Each thread of a four-thread sewing machine has a spring-loaded brake on the front of the arm. The operator sets it with finger and thumb, often while sewing, by turning a nut that compresses the spring.

Distances are from the arm's front.
- The post's M6 x 1 thread runs from 38 to 59 mm.
- The nut's inner face must travel from 38.5 mm (32 N) to 49.5 mm (1 N).
- The spring is 9.5 mm in outside diameter, of 1.1 mm wire, and bears straight on the nut.
- The setting must stay put under vibration with no second nut.
- The nearest neighbouring post is 35 mm away; leave room for fingers between.
- Oily hands and fibre dust.
- Four a machine, 1,200 a year.

Fingers need length more than diameter here, because the posts stand close together. The nut is 13 mm across and 13 mm long, which leaves 22 mm to an equal nut on the next post.

Its inner 4 mm is a plain neck of 10 mm diameter, just over the spring's 9.5 mm, so the last coil has a full seat and the knurl stays clear of it. The other 9 mm is knurled for the grip.

The M6 thread goes right through. At the lightest setting the nut reaches from 49.5 to 62.5 mm, and 9.5 mm of it is still on the post. One turn moves it 1 mm, so the whole range takes 11 turns and is easy to set finely. The spring's thrust on the thread keeps it from turning, though least at 1 N.

It is turned, knurled and tapped from 11SMnPb30 free-cutting bar and blackened.

The model, in FreeCAD:

```python
"""Tension nut. Z = 0 is its inner face, where the spring bears, and Z runs outward from the arm."""

import FreeCAD as App
import Part
from FreeCAD import Vector

d = 13
length = 13
neck = 4
neck_d = 10

# (radius, z) corners, revolved about Z
corners = [
    (3, 0),
    (neck_d / 2, 0),
    (neck_d / 2, neck),
    (d / 2 - 0.5, neck),
    (d / 2, neck + 0.5),
    (d / 2, length - 0.5),
    (d / 2 - 0.5, length),
    (3, length),
]
profile = Part.makePolygon([Vector(r, 0, z) for r, z in corners + corners[:1]])
result = Part.Face(profile).revolve(Vector(0, 0, 0), Vector(0, 0, 1), 360)

Part.show(result)
```
